A toy-sized flying camera needs a bright ring round its lens. It is trim only.

Requirements:
- Housing: flat front face, 25.8 mm across inside its chamfer, with a 13.1 mm hole in the middle.
- Lens barrel: 13.0 mm across, concentric, standing 4.0 mm proud of that face. Its view is wide-angle, so the ring must stay well behind the front of the lens.
- Look: like polished metal, with no visible fixings or gate mark from the front.
- Load: none but a fingertip; the housing is ABS.
- Mass matters, since the camera hangs on soft mounts.
- 100,000 a year.

A metal ring would add mass for looks alone, so this is an ABS moulding that is metallised afterwards.

The bore is 13.1 mm, like the housing's hole, which leaves 0.05 mm round the barrel. The outside is 25.6 mm, just inside the flat of the housing, so no edge overhangs the chamfer.

The ring is 1.0 mm thick at the rim and rises to 1.4 mm near the lens. The slight cone catches the light, and the ring still ends 2.6 mm behind the front of the barrel, away from the wide view.

The back is flat and stays uncoated, because glue holds better on bare ABS than on a thin metal film. The gate sits on the outer edge, out of sight from the front.

CAD program (build123d, mm):

```python
"""Lens bezel."""

from functools import cache
from build123d import *

SNOUT_R = 13.3
LENS_D = 13
BEZEL_THICK = 1.2


def turned(*outline, mode=Mode.ADD):
    """Revolves about z a half section given as (radius, height) corners; a list of corners is a curve through them."""
    revolve(Plane.XZ * profile(*outline), Axis.Z, mode=mode)


def profile(*outline):
    """A face bounded by straight lines between corners; a list of three corners is an arc, a longer one a spline."""
    runs = [[Vector(*p) for p in (item if isinstance(item, list) else [item])] for item in outline]
    edges = []
    for run, following in zip(runs, runs[1:] + runs[:1]):
        if len(run) > 1:
            edges.append(Edge.make_three_point_arc(*run) if len(run) == 3 else Edge.make_spline(run))
        if (run[-1] - following[0]).length > 1e-6:
            edges.append(Edge.make_line(run[-1], following[0]))
    face = Face(Wire(edges))
    return face if face.normal_at().Z > 0 else -face


@cache
def make_bezel():
    with BuildPart() as bezel:
        turned((LENS_D / 2 + 0.05, 0), (SNOUT_R - 0.5, 0), (SNOUT_R - 0.6, BEZEL_THICK - 0.2), (LENS_D / 2 + 1, BEZEL_THICK + 0.2), (LENS_D / 2 + 0.05, BEZEL_THICK + 0.2))
    return bezel.part


result = make_bezel()
```
